A tilting rotary table for mills must know on which side of level it stands, and must be stopped when it leaves its range of 120 degrees each way; this part turns with the tilt spindle past two inductive switches, 12 mm across with a 4 mm range on steel, whose faces stand 51.5 mm from the axis. It sits on the spindle's end face, 80 mm outside and 64 mm inside, with three M4 threads on a 72 mm circle; from that face the limit switch is centred at 13 mm and the home switch at 27 mm, a quarter turn anticlockwise from it as one looks at the face. With the table level, one of the threads lies straight across the axis from the home switch. The limit switch must still be half covered at 120 degrees and free by 127. Cables leave the hollow spindle through the middle and twist there as the table tilts, and 50 are needed a year.

The switches see steel at their full 4 mm, so the cam is C45. Its lobes are not round, so it is milled, from plate.

It has two tracks, 20 and 14 mm wide, and each 12 mm switch looks at its own only. The lobes reach a radius of 50 mm, 1.5 mm from the switches' faces. Elsewhere the radius is 42 mm, and a gap of 9.5 mm lies far outside the range.

The limit track's lobe spans 240 degrees. At 120 degrees of tilt its end stands at the middle of the switch. Seven degrees on it has moved 50 × 0.122 = 6.1 mm, just past the switch's edge.

The home track's lobe is a half circle whose end meets the home switch when the table is level. The signal therefore tells the side, and its change marks home.

The bore is 52 mm, narrower than the spindle's, and flares by 3 mm at both mouths, so the twisting cables rub on no sharp edge.

The part in CadQuery (millimetres):

```python
"""Home cam. One lobe keeps the limit switch closed within the range; a half moon tells on which side of home the cradle stands. The bore guides the cables."""

from math import cos, hypot, radians, sin
import cadquery as cq

TILT_RANGE = 120
SPINDLE_BORE = 64
TAIL_D = 80
CAM_SUNK = 6
CAM_R, CAM_LOW, CAM_BORE, CAM_MOUTH, CAM_FILLET, CAM_STEP, CAM_T = 50, 42, 52, 3, 6.5, 20, 34
CLEAR = {3: 3.4, 4: 4.5, 5: 5.5, 6: 6.6, 8: 9, 10: 11, 12: 13.5, 16: 17.5}
CAP_HEAD = {3: (5.5, 2.5), 4: (7, 3), 5: (8.5, 4), 6: (10, 5), 8: (13, 6), 10: (16, 8), 12: (18, 10), 16: (24, 14)}


def polar(r, angle):
    return r * cos(radians(angle)), r * sin(radians(angle))


def cam_track(middle, half, z0, z1):
    """A lobe that reaches so many degrees to each side of its middle."""
    start, end = middle - half, middle + half
    return (
        cq.Workplane("XY", origin=(0, 0, z0))
        .moveTo(*polar(CAM_LOW, start))
        .lineTo(*polar(CAM_R, start))
        .threePointArc(polar(CAM_R, middle), polar(CAM_R, end))
        .lineTo(*polar(CAM_LOW, end))
        .threePointArc(polar(CAM_LOW, middle + 180), polar(CAM_LOW, start))
        .close()
        .extrude(z1 - z0)
        .edges("|Z")
        .filter(lambda e: hypot(e.Center().x, e.Center().y) < (CAM_LOW + CAM_R) / 2)
        .fillet(CAM_FILLET)
    )


r = CAM_BORE / 2
bore = (
    cq.Workplane("XZ")
    .polyline([(0, 0), (r + CAM_MOUTH, 0), (r, CAM_MOUTH), (r, CAM_T - CAM_MOUTH), (r + CAM_MOUTH, CAM_T), (0, CAM_T)])
    .close()
    .revolve(360, (0, 0), (0, 1))
)

result = (
    cam_track(90, TILT_RANGE, 0, CAM_STEP)
    .union(cam_track(90, 90, CAM_STEP, CAM_T))
    .cut(bore)
    .faces(">Z")
    .workplane(origin=(0, 0, CAM_T))
    .polarArray((SPINDLE_BORE + TAIL_D) / 4, 0, 360, 3)
    .cboreHole(CLEAR[4], CAP_HEAD[4][0] + 1, CAM_SUNK)
)
```
